A powder-spreading roller is turned by its own carriage's travel: this gear sits on the roller's shaft and runs along a fixed stainless rack. The rack has module 1 and 20° teeth, is 10 mm wide, and its pitch line lies 9 mm above the shaft's axis. The shaft is 7.95 mm in diameter and ends 2 mm short of the rack's rear face. It has a flat 3.5 mm from its axis, 10 mm long, with its middle 13 mm from the shaft's end.

The carriage moves at 80 mm/s, to and fro, and if the roller jams its drive can put 160 N on the teeth. It runs dry at up to 200 °C among nylon powder. A deck lies 11 mm below the axis, and a bearing cheek stands 32 mm in from the shaft's end. We build 1,500 machines a year, with one gear each.

The pitch line 9 mm from the axis and module 1 give 18 teeth, just enough to avoid undercut at 20°. The tip radius is 10 mm, which leaves 1 mm above the deck.

It can't be greased, so I pair the stainless rack with an unlike metal, free-cutting brass, which turns and hobs easily. The teeth are 8 mm wide and stay within the rack's width. At 160 N the root stress is 160 / (8 × 1 × 0.31) = 65 MPa, which is within the yield of brass.

The teeth are thinned by 0.1 mm, so that heat and powder don't bind the mesh. Behind them a hub 15 mm in diameter and 10 mm long takes an M4 set screw, 13 mm from the toothed end, where it meets the middle of the shaft's flat. The screw thus stays clear of the teeth. The whole gear is 18 mm long, with a plain 8 mm bore.

The part in CadQuery (millimetres):

```python
"""Roller pinion."""

from math import acos, cos, pi, radians, sin, tan
import cadquery as cq

SHAFT_D = 8
MODULE, PINION_TEETH, BACKLASH = 1, 18, 0.2
PINION_FACE, PINION_L, PINION_HUB, PINION_SCREW = 8, 18, 15, 13

pitch_r, pressure = MODULE * PINION_TEETH / 2, radians(20)
base_r, tip_r, root_r = pitch_r * cos(pressure), pitch_r + MODULE, pitch_r - 1.25 * MODULE


def flank(radius, tooth, side):
    roll = acos(base_r / max(radius, base_r))
    half = (pi * MODULE - BACKLASH) / (4 * pitch_r) + tan(pressure) - pressure - tan(roll) + roll
    angle = pi / 2 + 2 * pi * tooth / PINION_TEETH + side * half
    return radius * cos(angle), radius * sin(angle)


profile = cq.Workplane("XZ").moveTo(*flank(root_r, 0, -1))
for k in range(PINION_TEETH):
    profile = (
        profile.lineTo(*flank(base_r, k, -1))
        .threePointArc(flank(pitch_r, k, -1), flank(tip_r, k, -1))
        .lineTo(*flank(tip_r, k, 1))
        .threePointArc(flank(pitch_r, k, 1), flank(base_r, k, 1))
        .lineTo(*flank(root_r, k, 1))
        .lineTo(*flank(root_r, k + 1, -1))
    )

pinion = (
    profile.close()
    .extrude(PINION_FACE)
    .faces("<Y")
    .workplane(origin=(0, 0, 0))
    .circle(PINION_HUB / 2)
    .extrude(PINION_L - PINION_FACE)
    .faces("<Y")
    .workplane(origin=(0, 0, 0))
    .hole(SHAFT_D)
)
screw = cq.Workplane("YZ").center(-PINION_SCREW, 0).circle(4 / 2).extrude(10)

result = pinion.cut(screw)
```
